A rubber safety edge runs round each end of a mobile robot and needs a firm backing, which this piece gives along the rim of a floor plate 626 mm wide and 922 mm long with 98 mm corner radii. Taking the plate's top as zero, the edge reaches from 6 mm below to 15 mm above, and plastic covers begin at 16 mm, their inner faces 5 to 8 mm outside the rim; a knock must not fold them inward. The edge's plug housing, 12 by 10 mm, passes inward 110 mm left of the middle and 9 mm up, removable side bars begin 126 mm from the plate's middle, the robot can push with 1.1 kN, and 3,000 pieces are needed a year.

The backing has to follow the plate's rim exactly, or the bonded edge would bridge a step. I cut a strip of 3 mm S235 and roll its two corners to 98 mm outside, so its outer face is flush with the plate. It is welded on along its foot.

It stands 21 mm high. The safety edge needs 15 of that, and the rest reaches 5 mm up behind the covers' rims, where it catches them when they are knocked in.

The push is worst when it comes through a cover, which can press on the strip's top edge, 21 mm above the plate. Spread over 100 mm of strip, 1.1 kN there bends it with 23 N m, or 154 MPa, against the 235 MPa at which S235 yields.

A window of 16 by 12 mm lets the plug housing through and leaves 3 mm of strip below it. The legs end 128 mm from the plate's middle, 2 mm short of the side bars.

The part in CadQuery (millimetres):

```python
"""Bumper rail."""

import cadquery as cq

BUMPER_Z = 20
BUMPER_LEAD_X = -110
BUMPER_END = 128
BASE_W, BASE_L, BASE_R, BASE_Z, BASE_T = 626, 922, 98, 21, 5
FLOOR = BASE_Z + BASE_T
RAIL_T, RAIL_H = 3, 21  # the rails reach up behind the shells' rims, and take a knock on them
BUMPER_SOCKET = (BUMPER_LEAD_X, BASE_L / 2 - 8, BUMPER_Z + 15)


def rounded(width, length, radius):
    """A block from the rail's ends forward, with a radius at its two front corners."""
    return (
        cq.Workplane("XY", origin=(0, BUMPER_END, 0))
        .box(width, length, RAIL_H, centered=(True, False, False))
        .edges("|Z and >Y")
        .fillet(radius)
    )


length = BASE_L / 2 - BUMPER_END
rail = rounded(BASE_W, length, BASE_R).cut(
    rounded(BASE_W - 2 * RAIL_T, length - RAIL_T, BASE_R - RAIL_T)
)

window = (
    cq.Workplane("XZ", origin=(BUMPER_LEAD_X, BASE_L / 2, BUMPER_SOCKET[2] - FLOOR))
    .rect(16, 12)
    .extrude(RAIL_T)
    .edges("|Y")
    .fillet(2)
)

result = rail.cut(window)
```
